- Two of these hold a 480 g current transformer on an insulated cable by pressing the cable up into an arch. The fitter pushes them in by thumb, without tools.
- Datum: the housing's lower rim, at the window's centre.
- Arch: its top is 14.2 mm above the datum. Cables are 20 to 42 mm thick.
- Guides: two slots, centred 25.6 mm each side, 6.8 mm wide and 2.65 mm deep, starting at the datum.
- Pawls: one per slot, 3.5 mm wide, on the side away from the housing. The locking edge is 11.3 mm above the datum, faces up, and reaches 0.9 mm into the clamp. The pawl's tooth is 1.6 mm long.
- Grip must not go slack between two locking positions.
- Window between the guides: 42.6 mm.
- Indoors, flame-retardant; 60,000 a year.

The cable's underside lies 27.8 mm below the datum for the thickest cable and 5.8 mm for the thinnest, so the clamp must lock over 22 mm. Each leg has 32 teeth at 1.6 mm pitch, which covers this with some to spare.

It is a flat U, 2.4 mm thick, moulded lying down in flame-retardant nylon. The teeth face the mould's pull, so no slide is needed. They are 1 mm deep for the 0.9 mm pawl and sunk between rails that keep the leg stiff.

Legs 6.4 mm wide run in the 6.8 mm slots and stand 44.8 mm apart, clear of a 42 mm cable. The saddle between them is 36 mm wide and passes between the guides.

A rigid saddle could stop almost one tooth short of tight. A 1.9 mm slit beneath it makes it a spring that gives by more than one pitch, so it still presses at any stop. A raised bar across the plate gives the thumb a hold.

CAD program (CadQuery, mm):

```python
"""Cable clamp, built lying flat.

y = 0 is its lowest point, not the housing's rim; +y points up along the legs, and z = 0 is the face towards the housing.
"""

import cadquery as cq

PLAY = 0.2
CLAMP_T, CLAMP_H, CLAMP_R, PLATE_H = 2.4, 72, 0.3, 15.5
LEG_X, LEG_W, LEG_CORNER = 25.6, 6.4, 1.6
PLATE_ARC, PLATE_SIDE = (21.4, 4.9), 13
TEETH, PITCH, TOOTH_DEEP, TOOTH_W, TOOTH_LAND, TEETH_FROM = 32, 1.6, 1, 4.8, 0.2, 16
SADDLE_X, SADDLE_LOW, SADDLE_HIGH, SADDLE_R, SADDLE_T = 18, 22.1, 25.3, 4.5, 2.7
SLIT, SLIT_END_W, SLIT_FROM = 1.9, 2.4, 15.2
BAR_X, BAR_FROM, BAR_W, BAR_H, LENS_RISE, LENS_H = 25.2, 9.4, 1.6, 1.1, 2.8, 0.4


def saddle(inset, side):
    """The saddle's outline, inset at its hollow top and at its sides."""
    x = SADDLE_X - side
    shoulder = SADDLE_LOW - inset + (SADDLE_HIGH - SADDLE_LOW) * (x / SADDLE_X) ** 2
    foot = SLIT_FROM + SLIT_END_W / 2 if inset else PLATE_H
    return (
        cq.Workplane("XY")
        .moveTo(-x, shoulder)
        .threePointArc((0, SADDLE_LOW - inset), (x, shoulder))
        .lineTo(x, foot)
        .lineTo(-x, foot)
        .close()
        .extrude(CLAMP_T)
        .edges("|Z")
        .edges(">Y")
        .fillet(max(SADDLE_R - side, 1))
    )


outer, inner = LEG_X + LEG_W / 2, LEG_X - LEG_W / 2
clamp = (
    cq.Workplane("XY")
    .moveTo(-PLATE_ARC[0], PLATE_ARC[1])
    .threePointArc((0, 0), PLATE_ARC)
    .lineTo(outer, PLATE_SIDE)
    .lineTo(outer, CLAMP_H)
    .lineTo(inner, CLAMP_H)
    .lineTo(inner, PLATE_H)
    .lineTo(-inner, PLATE_H)
    .lineTo(-inner, CLAMP_H)
    .lineTo(-outer, CLAMP_H)
    .lineTo(-outer, PLATE_SIDE)
    .close()
    .extrude(CLAMP_T)
    .edges("|Z")
    .edges(">Y")
    .chamfer(LEG_CORNER)
    .edges("|Z")
    .filter(lambda e: abs(e.Center().y - PLATE_H) > 1)
    .fillet(LEG_CORNER)
)

slit_x, slit_y = SADDLE_X - SADDLE_T, SLIT_FROM + SLIT_END_W / 2
slit_end = (
    cq.Workplane("XY")
    .moveTo(slit_x, slit_y)
    .threePointArc((slit_x - SLIT_END_W / 2, SLIT_FROM), (slit_x - SLIT_END_W, slit_y))
    .close()
    .extrude(CLAMP_T)
)
clamp = (
    clamp.union(saddle(0, 0))
    .cut(saddle(SADDLE_T, SADDLE_T))  # the saddle gives by more than one click before its slit shuts
    .union(saddle(SADDLE_T + SLIT, SADDLE_T + SLIT_END_W))
    .cut(slit_end)
    .cut(slit_end.mirror("YZ"))
)
clamp = clamp.newObject(clamp.faces(">Z").val().outerWire().Edges()).fillet(CLAMP_R)

# thumb bar, and the lens that stiffens it
bar = (
    cq.Workplane("XY", origin=(0, BAR_FROM + BAR_W / 2, CLAMP_T))
    .placeSketch(cq.Sketch().rect(2 * BAR_X, BAR_W).vertices().fillet(BAR_W / 3))
    .extrude(BAR_H, taper=5)
)
lens_y = BAR_FROM + BAR_W - PLAY
lens = (
    cq.Workplane("XY", origin=(0, 0, CLAMP_T))
    .moveTo(-(BAR_X - 1), lens_y)
    .threePointArc((0, lens_y + LENS_RISE), (BAR_X - 1, lens_y))
    .close()
    .extrude(LENS_H)
)

# ratchet teeth, sunk between rails
tooth = (
    cq.Workplane("YZ", origin=(0, 0, CLAMP_T))
    .polyline([(TOOTH_LAND, 0), (PITCH, -TOOTH_DEEP), (PITCH, 0)])
    .close()
    .extrude(TOOTH_W / 2, both=True)
)
teeth = (
    cq.Workplane("XY")
    .pushPoints([(x, TEETH_FROM + k * PITCH) for x in (-LEG_X, LEG_X) for k in range(TEETH)])
    .eachpoint(lambda loc: tooth.val().moved(loc))
)

result = clamp.union(bar).union(lens).cut(teeth)
```
